Three identical gears, 120 degrees apart, take the drive from a motor's pinion to the cranks of a reducer. Heights are from the gear's underside.

- The pinion has 14 teeth, module 1.25, 20 degrees and profile shift +0.4, 47 mm away. It measures 9.78 to 9.80 mm over three teeth. The gear needs 61 teeth and at most 0.08 mm of backlash.
- Each gear turns in an 80 mm pocket, with 1.5 mm free below and 15.5 above.
- Its crank has a 20 x 14 x 1.25 involute spline, 19.75 over the tips, and the fit must have no play.
- A spacer, 26 mm across, supports the underside. A circlip sits at 6.5 and reaches 13.6 mm from the axis.
- Torque is 11 N m at 600 rpm, and 56 momentarily.
- The fitter must see how to set it in phase with the crank. A timing hole in the crank's far end takes a peg, in line with its upper eccentric and one spline tooth.
- 30,000 a year.

The centre distance fixes the tooth form. 75 teeth of module 1.25 give 46.875 mm, so the shifts must add up to about +0.1; with the pinion at +0.4 this gear gets -0.3. Over the tips it then measures 78 mm, 1 mm clear of the pocket all round.

The tooth force is 0.29 kN, and 1.5 kN momentarily. Over a 7 mm face that bends the root to about 420 MPa by Lewis's formula with a factor of 0.4, which calls for carburised 16MnCr5. The gear is turned from bar, broached for the spline and hobbed, with a little stock left on both. Hardening moves them by hundredths, more than the 0.01 of the spline's fit or the 0.005 of backlash in hand. So the spline is then hard-broached to size, and the teeth are ground true to it.

The crank's spline is 0.01 tight in the hub, and a cone under the bore leads it on. A recess 0.5 deep and 40.5 wide brings the hub down to the circlip. On its floor a punched dot marks one space of the spline, and the hob and later the grinding wheel are timed to that space, so all three gears are alike.

CAD program (CadQuery, mm):

```python
"""Spur gear."""

from math import acos, cos, degrees, pi, radians, sin, tan
import cadquery as cq

MODULE, PRESSURE_ANGLE = 1.25, 20
GEAR_TEETH, GEAR_SHIFT = 61, -0.3
GEAR_BACKLASH = 0.04  # taken off each tooth's thickness; the play with the brief's pinion is 0.05 to 0.075
TIP_EDGE = 0.3  # chamfer at the ends of the gear teeth
GEAR_TIP_D = MODULE * (GEAR_TEETH + 2 + 2 * GEAR_SHIFT)
GEAR_ROOT_D = GEAR_TIP_D - 4.5 * MODULE
GEAR_T = 7
RECESS_D, RECESS_DEPTH, RECESS_SLOPE = 40.5, 0.5, 0.5
DOT_D, DOT_R = 1, 13  # timing dot, in line with the upper eccentric
SPLINE_TEETH, SPLINE_SHIFT = 14, 0.8  # JIS D 2001 20 x 14 x 1.25
SPLINE_ROOT_D = 17
SPLINE_HUB_MAJOR = 20.2
SPLINE_HUB_MINOR = 17.5
SPLINE_LEAD_D, SPLINE_LEAD_H = 20.5, 0.8  # lead-in under the gear


def polar(radius, angle):
    return radius * cos(radians(angle)), radius * sin(radians(angle))


def involute_flank(teeth, shift, thinning, root_d, tip_d, steps=12):
    """A tooth's flank from root to tip, each point as (radius, angle from the tooth's middle)."""
    alpha = radians(PRESSURE_ANGLE)
    base_r = MODULE * teeth / 2 * cos(alpha)
    at_base = (pi / 2 + 2 * shift * tan(alpha) - thinning / MODULE) / teeth + tan(alpha) - alpha
    radii = [(root_d + (tip_d - root_d) * k / steps) / 2 for k in range(steps + 1)]
    return [(r, degrees(at_base - tan(acos(base_r / r)) + acos(base_r / r))) for r in radii]


GEAR_FLANK = involute_flank(GEAR_TEETH, GEAR_SHIFT, GEAR_BACKLASH, GEAR_ROOT_D, GEAR_TIP_D)
SPLINE_HUB_FLANK = involute_flank(SPLINE_TEETH, SPLINE_SHIFT, 0, SPLINE_HUB_MINOR, SPLINE_HUB_MAJOR)


def toothed_outline(teeth, flank, first=0):
    """A gear or spline in plan, with its first tooth at that angle."""
    pitch = 360 / teeth
    (root_r, root_angle), tip_r = flank[0], flank[-1][0]
    outline = cq.Workplane("XY").moveTo(*polar(root_r, first - root_angle))
    for k in range(teeth):
        middle = first + k * pitch
        rising = [polar(r, middle - a) for r, a in flank]
        falling = [polar(r, middle + a) for r, a in reversed(flank)]
        outline = (
            outline.spline(rising[1:], includeCurrent=True)
            .threePointArc(polar(tip_r, middle), falling[0])
            .spline(falling[1:], includeCurrent=True)
            .threePointArc(polar(root_r, middle + pitch / 2), polar(root_r, middle + pitch - root_angle))
        )
    return outline.close()


# round blank with the lead-in, the chamfered rim and the recess
blank = (
    cq.Workplane("XZ")
    .polyline([
        (0, SPLINE_LEAD_H),
        (SPLINE_ROOT_D / 2, SPLINE_LEAD_H),
        (SPLINE_LEAD_D / 2, 0),
        (GEAR_TIP_D / 2 - TIP_EDGE, 0),
        (GEAR_TIP_D / 2, TIP_EDGE),
        (GEAR_TIP_D / 2, GEAR_T - TIP_EDGE),
        (GEAR_TIP_D / 2 - TIP_EDGE, GEAR_T),
        (RECESS_D / 2, GEAR_T),
        (RECESS_D / 2 - RECESS_SLOPE, GEAR_T - RECESS_DEPTH),
        (0, GEAR_T - RECESS_DEPTH),
    ])
    .close()
    .revolve(360, (0, 0, 0), (0, 1, 0))
)

teeth = toothed_outline(GEAR_TEETH, GEAR_FLANK, 180 / GEAR_TEETH).extrude(GEAR_T)
spline = toothed_outline(SPLINE_TEETH, SPLINE_HUB_FLANK).extrude(GEAR_T)
dot = cq.Solid.makeCone(0, DOT_D / 2, DOT_D / 2, pnt=cq.Vector(DOT_R, 0, GEAR_T - RECESS_DEPTH - DOT_D / 2))

result = blank.intersect(teeth).cut(spline).cut(cq.Workplane(obj=dot))
```
